A fuse handle has a chamber with a small circuit board that can be at 500 V. Design the lid, to be fitted by hand without tools after the board.

Heights are from the chamber's rim, and forward distances from the board's back face.

- Opening: 18.5 mm wide, from 2 behind to 17.9 forward. At the front a ledge lies 1.5 below the rim, 16 wide, reaching to 18.6 forward.
- Board: 1 mm thick, top edge 1.6 below the rim. The lid must keep it from rising against about 1 N.
- Each side wall has a square hole, 2.4 mm, centred 4.7 below the rim and 3.1 forward.
- A 3 mm pin crosses the chamber from side to side, centred 4.1 below the rim and 16.2 forward.

The board warms the chamber with about 0.3 W when its lamp is lit. 100,000 lids a year.

The holes are close under the rim, which rules out ordinary hanging snap legs: they would have about 2 mm to bend in. I lay the arms level instead. They start at a crossbar under the plate, behind the pin, and run 9 mm back toward the board, 1 mm thick.

Each barb stands 0.7 mm out and moves 0.5 mm to pass the opening. At its nearest edge to the root that is 1.5 x 1 x 0.5 / 7² = 1.5% strain, which PA6 takes. Slots in the plate above the arms leave 1 mm for them to spring inward. The barbs' flat tops sit 0.1 mm under the holes' upper edges.

The plate is 1.5 mm thick, so it lies flush with the rim, rests on the front ledge, and stops the board 0.2 mm above its place: 0.1 mm to the plate, and 0.1 mm more until the barbs catch. A rib 1.2 mm thick stands 3 mm above it. The V0 grade suits a lid over live parts.

CAD program (build123d, mm):

```python
"""Indicator cap. Shuts the chamber and holds the board down; its arms catch in the square holes of the chamber's side walls.

z runs up, with the chamber's rim at 41; y runs forward, with the board's back face at -1.6.
"""

from build123d import *

PLAY = 0.1
BODY_TOP = 41
CATCH = (1.5, 36.3)
CATCH_W = 2.4
CHAMBER_X = 9
CHAMBER_BACK = -3.4
CAP_T = 1.5


def side_view(x):
    return Plane.YZ.offset(x)


def rear_view(y):
    """Sketches in x and z; they extrude toward -y."""
    return Plane.XZ.offset(-y)


def outline(points, mode=Mode.ADD):
    """Adds a polygon to the open sketch; a point's third number rounds its corner."""
    face = Face(Wire.make_polygon([p[:2] for p in points]))
    for u, v, r in (p for p in points if len(p) == 3):
        face = face.fillet_2d(r, [face.vertices().sort_by_distance((u, v))[0]])
    add(face if face.normal_at().Z > 0 else -face, mode=mode)


def patch(u0, u1, v0, v1, mode=Mode.ADD):
    outline([(u0, v0), (u1, v0), (u1, v1), (u0, v1)], mode)


x, under, ledge = CHAMBER_X, BODY_TOP - CAP_T, CATCH[1] + CATCH_W / 2 - PLAY
tip, root, foot = CATCH[0] - CATCH_W / 2 + 0.2, 9.5, CATCH[1] - CATCH_W / 2
with BuildPart() as cap:
    with BuildSketch(Plane.XY.offset(under)):
        patch(-x, x, CHAMBER_BACK, 15.8)
        patch(-x + 1.2, x - 1.2, 10, 16.8)
        for way in (-1, 1):
            patch(way * (x - 2), way * x, tip - 1, root, Mode.SUBTRACT)
    extrude(amount=CAP_T)
    with BuildSketch(Plane.XY.offset(ledge)) as arms:
        patch(-x, x, root, root + 1.2)
        for way in (-1, 1):
            patch(way * (x - 1), way * x, tip, root)
    extrude(amount=under - ledge + 0.5)
    extrude(arms.sketch, foot - ledge)
    with BuildSketch(rear_view(tip)):
        for way in (-1, 1):
            outline([(way * x, foot), (way * (x + 0.7), ledge - 0.5), (way * (x + 0.7), ledge), (way * x, ledge)])
    extrude(amount=0.4 - CATCH_W)
    with BuildSketch(side_view(0)):
        outline([(7.6, BODY_TOP), (8.6, BODY_TOP + 3), (16, BODY_TOP + 3), (16.4, BODY_TOP)])
    extrude(amount=0.6, both=True)

result = cap.part
```
